A pool robot's brush is driven at its outer end, through the side wall. This piece takes the drive from a gear outside the wall, runs in the wall and turns the brush. Axial positions in mm from the outer face of the wall's bearing liner; outward is positive.

- Liner: stainless steel, bore 15, from 0 to −7. Water and grit reach it.
- Driving gear: 24 teeth, module 1.5, 20°, centre 30 away, face from 0.3 to 8.3, 32 rpm.
- Brush end: face at −9.2, with a hexagon socket of 11.15 across flats, 11 deep. An ST3.5 × 13 screw goes into its floor along the axis.
- A wheel turns beyond +12.
- Torque: about 0.3 N m; 2.1 N m when the brush jams, which is 176 N at the teeth.
- It must come off from outside, so that the brush can be removed.
- Quantity: 60,000 a year, two per robot.

One acetal moulding does three jobs in a row: gear, journal and hexagon.

The centre distance leaves 30 − 18 = 12 mm for the pitch radius, hence 16 teeth, which turn the brush at 48 rpm. They are 8 mm wide and face the driving gear over their whole width. For a short stall I accept 50 MPa at the root. Teeth of the usual height, with a tip diameter of 27 mm and sharp root corners, would miss that: they are 2.18 mm thick at the root, and a load at the tip acts 3.17 mm above it, so a jam gives 6 × 176 × 3.17 / (8 × 2.18²) = 88 MPa. Sharp corners can also double the stress in acetal, so a jam might crack a tooth. Every root corner therefore has a radius of 0.8 mm, and the tip diameter is 26 mm. The weakest section is 2.39 mm thick, with the load 2.13 mm above it: 6 × 176 × 2.13 / (8 × 2.39²) = 49 MPa. The contact ratio is still 1.3.

The journal starts at 14.7 mm and tapers slightly for draft, with 0.3 mm or more of play in the liner for wet running. Beyond it the hexagon, 11 mm across flats, slides into the brush end. The screw only holds it there. At 2.1 N m the hexagon sees about 11 MPa of shear round its central hole.

That hole is open from outside, so a screwdriver reaches the screw, whose head sits on a floor 2.5 mm thick. The hollow also leaves a rim of 2.6 mm under the teeth.

The model, in CadQuery:

```python
"""Brush gear. Gear, journal and a hexagon that drives the brush end.
Its origin is the teeth's inner face, 0.3 outside the liner's outer face; z points outward. BRUSH_GEAR_X and BRUSH_X count from the robot's middle."""

import math
import cadquery as cq

WALL = 2.5  # flange of the brush end
FINE = 0.6  # draft of the journal, in degrees
BRUSH_MODULE = 1.5
BRUSH_TEETH = 16
TIP_CUT = 0.5  # off the usual tip radius, so that a jam bends the teeth less
ROOT_ROUND = 0.8  # radius of the root corners
GEAR_WIDE = 8
BACKLASH = 0.17
BRUSH_GEAR_X = 151.5
JOURNAL_D = 14.7
PEG_FLATS = 11
BRUSH_X = 4.7
BRUSH_LONG = 134.8


def lean(length, degrees=FINE):
    return length * math.tan(math.radians(degrees))


def half_section(points):
    """Points (r, z), revolved about z."""
    return cq.Workplane("XZ").polyline(points).close().revolve(360, (0, 0, 0), (0, 1, 0))


def gear(module, teeth, wide, shorter=0, rounding=0):
    """A 20 degree involute wheel with a tooth on +x.
    shorter lowers the tips, and rounding is the radius of the root corners."""
    pitch, pressure = module * teeth / 2, math.radians(20)
    base = pitch * math.cos(pressure)
    root, tip = pitch - 1.25 * module, pitch + module - shorter
    involute = lambda a: math.tan(a) - a
    thick = math.pi * module / 4 - BACKLASH * module / 4
    half = lambda r: thick / pitch + involute(pressure) - involute(math.acos(min(base / r, 1)))
    at = lambda r, a: (r * math.cos(a), r * math.sin(a))
    step, middle = 2 * math.pi / teeth, (base + tip) / 2
    profile = cq.Workplane("XY").moveTo(*at(root, half(root) - step))
    for a in (k * step for k in range(teeth)):
        profile = (
            profile.lineTo(*at(root, a - half(root)))
            .lineTo(*at(base, a - half(base)))
            .threePointArc(at(middle, a - half(middle)), at(tip, a - half(tip)))
            .lineTo(*at(tip, a + half(tip)))
            .threePointArc(at(middle, a + half(middle)), at(base, a + half(base)))
            .lineTo(*at(root, a + half(root)))
        )
    wheel = profile.close().extrude(wide)
    if rounding:
        wheel = (
            wheel.edges("|Z")
            .filter(lambda e: math.hypot(e.Center().x, e.Center().y) < root + 0.01)
            .fillet(rounding)
        )
    return wheel


shoulder = BRUSH_X + BRUSH_LONG + WALL - BRUSH_GEAR_X
end, corner = shoulder - 11, PEG_FLATS / math.sqrt(3)

teeth = gear(BRUSH_MODULE, BRUSH_TEETH, GEAR_WIDE, shorter=TIP_CUT, rounding=ROOT_ROUND)
journal = half_section([(0, 0), (JOURNAL_D / 2, 0), (JOURNAL_D / 2 - lean(-shoulder), shoulder), (0, shoulder)])
hexagon = (
    cq.Workplane("XY", origin=(0, 0, end))
    .polygon(6, 2 * (corner - 0.2))
    .workplane(offset=shoulder - end)
    .polygon(6, 2 * corner)
    .loft(ruled=True)
)
bore = half_section([(0, GEAR_WIDE), (7.5, GEAR_WIDE), (7.4, 2.6), (3.9, 2.6), (3.6, end + 2.5), (1.95, end + 2.5), (1.95, end), (0, end)])

result = teeth.union(journal).union(hexagon).cut(bore)
```
